This plate is the floor of a quadcopter's chassis, a closed box 63 x 21 mm between wall centres. Datum: body centre, x right, y to the nose.

- Arm clamps on top: M3 screws from above at (±28.0, 83.6), (±10.3, 99.8), (±13.3, 75.0), (±29.0, -80.1), (±9.8, -94.6), (±15.2, -70.1). No spanner reaches below.
- Ø3 dowels pass through at (±18.7, 91.5) and (±19.0, -87.1).
- Side walls: M3 screws at x = ±29, y = -72, -40, -13, 14, 49, 76.
- Speed controller, 5 mm above: M3 at (±15.25, ±15.25).
- Heat pads touch at (0, 0), 16 x 20 mm, and (-15.5, 84), 16 x 10 mm.
- A 15.7 x 8.1 mm plug passes at (0, -46); signal leads at (0, 54) and (±19, 60).
- Twist: 3.5 N m.
- Room: 70 mm wide, y from -106 to 106.
- 40 a year, outdoors in dry air.

The plate must close the box, hold threads nobody can reach, and carry heat. I cut it from 1 mm 6061-T6 by laser and anodise it. Twist shears the wall at 3,500 / (2 x 63 x 21 x 1) = 1.3 MPa away from the openings, so 1 mm is ample.

The clamp and controller threads are press-in parts in sixteen 4.2 mm holes. These are drilled, since press-in threads need a true bore. They want about 4.8 mm to the sheet's edge. The plate is 66 mm wide, which is enough everywhere except at (±29.0, -80.1), where two round lands widen it by 0.75 mm a side.

Openings cost stiffness, so there are only four: 24 x 16 mm for the power plug, 22 x 20 mm in front, and two of 8 x 14 mm for signal leads. Both heat-pad areas stay solid. The dowel holes are 3.2 mm, so the dowels locate the arms and not the plate.

CAD program (build123d, mm):

```python
"""Lower plate."""

import math
from build123d import *

CUT = Mode.SUBTRACT
SIDES = (-1, 1)
CLEAR = {2: 2.4, 2.5: 2.9, 3: 3.4}  # clearance holes by thread
ROOT_X = 23
FRONT = dict(root=94, sweep=30.5, reach=293, wall=1.5)
REAR = dict(root=90, sweep=36, reach=259, wall=1)
PLATE_T, PLATE_W, PLATE_Y, PLATE_R = 1, 66, (-101, 104.6), 10
YOKE_BOLTS = [(-1, -11.5), (-8, 11.5), (-18, -11.5)]  # along and across the tube, from its root
DOWEL_AT = -5
DOWEL_D = 3
WEB_X = 29
WEB_Y = (-75, 79)
WEB_BOSS = 6
DECK_BOLTS_Y, WEB_BOLTS_Y = (-40, 14, 49), (WEB_Y[0] + WEB_BOSS / 2, -13, WEB_Y[1] - WEB_BOSS / 2)
DECK_BOLTS, WEB_BOLTS = ([(s * WEB_X, y) for y in row for s in SIDES] for row in (DECK_BOLTS_Y, WEB_BOLTS_Y))
CLINCH_D, CLINCH_EDGE = 4.2, 4.8  # an M3 clinch nut's hole, and from its centre to the sheet's edge
LEAD_WINDOWS = [(8, 14, s * 19, 60) for s in SIDES]
LOWER_WINDOWS = [(24, 16, 0, -46), (22, 20, 0, 54), *LEAD_WINDOWS]
STACK = [(a * 15.25, b * 15.25) for a in SIDES for b in SIDES]  # 30.5 mm flight stack pattern


def pillar(d, z0, z1, at=((0, 0),), mode=Mode.ADD, plane=Plane.XY):
    """Round bosses, or holes, from z0 to z1."""
    with BuildSketch(plane.offset(z0)) as sketch:
        with Locations(*at):
            Circle(d / 2)
    extrude(sketch.sketch, amount=z1 - z0, dir=plane.z_dir, mode=mode)


def slab(w, h, z0, z1, at=((0, 0),), r=0, mode=Mode.ADD, plane=Plane.XY):
    """Rectangular pads, or pockets, from z0 to z1."""
    with BuildSketch(plane.offset(z0)) as sketch:
        with Locations(*at):
            RectangleRounded(w, h, r) if r else Rectangle(w, h)
    extrude(sketch.sketch, amount=z1 - z0, dir=plane.z_dir, mode=mode)


def along_arm(arm, s, across=0):
    """A point of the right arm's clamp, from the middle between the roots; y points away from the body's middle."""
    a = math.radians(arm["sweep"])
    return ROOT_X + s * math.cos(a) - across * math.sin(a), s * math.sin(a) + across * math.cos(a)


def mirrored(points):
    return [(s * x, y) for x, y in points for s in SIDES]


def yoke_bolts(arm):
    return mirrored([along_arm(arm, *b) for b in YOKE_BOLTS])


def yoke_dowels(arm):
    return mirrored([along_arm(arm, DOWEL_AT)])


def at_both_ends(points_of):
    return [(x, end * (arm["root"] + y)) for arm, end in ((FRONT, 1), (REAR, -1)) for x, y in points_of(arm)]


def chassis_plate(windows, holes, lands=()):
    """holes: diameter, places; lands widen the plate round clinch nuts near its edge"""
    with BuildPart() as part:
        slab(PLATE_W, PLATE_Y[1] - PLATE_Y[0], 0, PLATE_T, [(0, sum(PLATE_Y) / 2)], PLATE_R)
        if lands:
            pillar(2 * CLINCH_EDGE, 0, PLATE_T, lands)
        for width, length, x, y in windows:
            slab(width, length, 0, PLATE_T, [(x, y)], min(width / 4, 5), CUT)
        for d, places in [(CLEAR[3], DECK_BOLTS + WEB_BOLTS), *holes]:
            pillar(d, 0, PLATE_T, places, CUT)
    return part.part


nuts = at_both_ends(yoke_bolts)

result = chassis_plate(LOWER_WINDOWS, [(CLINCH_D, nuts + STACK), (DOWEL_D + 0.2, at_both_ends(yoke_dowels))],
                     [(x, y) for x, y in nuts if abs(x) + CLINCH_EDGE > PLATE_W / 2])
```
